Two legs of 70 mm square tube, 4 mm thick, support a docking station for a driverless shuttle. Each leg ends 56 mm above the floor and needs an end piece that stands on a bought levelling foot. That foot has a base 20 mm high and an M16 stud reaching to 80 mm above the floor; a 14.8 mm nut under the end piece locks it. At worst a single leg carries 3.5 kN. The height is set once, when the station is installed in a dry hall, and should be adjustable downward by a few millimetres. At two to a station, plan for 40 a year.

The simplest end piece is a thick square plate with the thread in it, welded under the leg. 15.88 mm plate gives the M16 stud about one diameter of thread, more than a standard nut has, so no nut need be welded inside the tube. With 3.5 kN on the stud and the leg's walls bearing at the rim, the plate bends with about 27 MPa.

Between the foot's base and the leg are 36 mm; plate and lock nut take 30.7 of them, which leaves 5 mm to lower the station. The plate is 67 mm square, 1.5 mm inside the leg on every side, so the weld bead has a ledge to lie on. It is laser-cut, dressed and tapped, then painted with the station.

CAD program (CadQuery, mm):

```python
"""Dock sole. z = 0 is its underside, 40 mm above the floor; the leg stands on its top."""

import cadquery as cq

EDGE_BREAK = 0.3  # cut plates and sawn tubes are dressed by hand before they are painted: the chamfer
DOCK_LEG = 70

DOCK_SOLE_T = 15.88
DOCK_SOLE_HOLE = 16  # threads are drawn at their major diameter
length = DOCK_LEG - 3
width = DOCK_LEG - 3
thickness = DOCK_SOLE_T
radius = 5

result = (
    cq.Workplane("XY")
    .box(length, width, thickness, centered=(True, True, False))
    .edges("|Z")
    .fillet(radius)
    .faces("<Z or >Z")
    .edges()
    .chamfer(EDGE_BREAK)
    .faces(">Z")
    .workplane(origin=(0, 0, thickness))
    .hole(DOCK_SOLE_HOLE)
)
```
